We need a removable cap over the speed setting of a press-shop conveyor drive, 400 a year. It keeps out oil mist and chips (IP62), and the customer takes it off with a screwdriver. Datum is the housing's top face.
- Well in the housing: Ø30, with a 30° lead-in 1 mm deep.
- Inside the well: a rim Ø29.5 up to -5.5, a boss Ø24 up to -3.5, and screw heads within Ø23.5 up to +1.5.
- A pocket for the screwdriver, 2 mm deep, runs from 16 to 25 mm off the axis.
- Seal: O-ring 27 x 1.5.
- A plate slides to and fro round the cap, from 2 to 7 mm above the face, and leaves a free circle of Ø35.6. The chute passes 11 mm above the face.

No load acts on it except the shaking of the drive.

Nothing loads this cap, so its O-ring can hold it as well as seal it. That saves screws that could fall into the press. Acetal turns cleanly from rod and withstands oil.

The spigot is 29.9 across and 5 long, ending 0.5 mm above the rim in the well. Its groove has a 27.5 mm root, which leaves 1.25 mm for the 1.5 mm cord, a squeeze of about a sixth.

Inside, a 24.5 mm bore passes over the boss and reaches 2 mm above the housing's face, 0.5 mm clear of the screw heads.

The top is 36 mm across, so it covers the well's lead-in. It rises from a 1 mm rim to 6.5 mm in the middle. At one end of its travel the sliding plate reaches 0.2 mm over the rim, but it still clears the cap by 0.7 mm. If the drive stops there, though, the plate catches the rim and the cap can't be lifted out. The top must therefore be 35 mm across instead, which leaves 0.3 mm beside the plate and 1.5 mm over the screwdriver pocket, and still covers the lead-in. The rim overhangs the screwdriver pocket by 2 mm, and its lower edge is chamfered to let the blade in.

The model, in build123d:

```python
"""Dome."""

from build123d import *

LEAD_IN = 0.5
DOME_D, DOME_H, DOME_RIM = 36, 6.5, 1
WELL_D = 30
DOME_BORE, DOME_CEILING, DOME_SPIGOT_L, DOME_PLAY = 24.5, 2, 5, 0.1
DOME_GROOVE_D = 27.5
DOME_GROOVE_W = 2
DOME_GROOVE_Z = -2.7
ON_BASE = (Align.CENTER, Align.CENTER, Align.MIN)


def cylinder(d, z0, z1, at=((0, 0),), on=Plane.XY, mode=Mode.ADD):
    """Round bosses between two heights over a plane."""
    with Locations(on.offset(min(z0, z1))), Locations(*at):
        Cylinder(d / 2, abs(z1 - z0), align=ON_BASE, mode=mode)


def bore(d, z0, z1, at=((0, 0),), on=Plane.XY):
    cylinder(d, z0, z1, at, on, Mode.SUBTRACT)


def groove(root_d, z0, z1, at=(0, 0), reach=2.5):
    """A turned groove in a shaft."""
    with BuildSketch(Plane.XZ.offset(-at[1])) as section:
        with Locations((at[0] + root_d / 2, min(z0, z1))):
            Rectangle(reach, abs(z1 - z0), align=Align.MIN)
    revolve(section.sketch, Axis((*at, 0), (0, 0, 1)), mode=Mode.SUBTRACT)


def rims(builder, d, height, axis=Axis.Z):
    """The round edges of that diameter at that height."""
    found = builder.edges().filter_by(GeomType.CIRCLE).filter_by(lambda edge: abs(2 * edge.radius - d) < 1e-3)
    return found.filter_by_position(axis, height - 1e-3, height + 1e-3)


with BuildPart() as dome:
    with BuildSketch(Plane.XZ):
        with BuildLine():
            crown = ThreePointArc((-DOME_D / 2, DOME_RIM), (0, DOME_H), (DOME_D / 2, DOME_RIM))
            Polyline(crown @ 1, (DOME_D / 2, 0), (-DOME_D / 2, 0), crown @ 0)
        make_face()
        split(bisect_by=Plane.YZ)
    revolve(axis=Axis.Z)
    chamfer(rims(dome, DOME_D, 0), LEAD_IN)  # for a blade to lift it
    # Spigot, which only its O-ring holds, and room for the clamp screws
    cylinder(WELL_D - DOME_PLAY, -DOME_SPIGOT_L, 0)
    chamfer(rims(dome, WELL_D - DOME_PLAY, -DOME_SPIGOT_L), LEAD_IN)
    groove(DOME_GROOVE_D, DOME_GROOVE_Z - DOME_GROOVE_W / 2, DOME_GROOVE_Z + DOME_GROOVE_W / 2)
    bore(DOME_BORE, -DOME_SPIGOT_L, DOME_CEILING)

result = dome.part
```
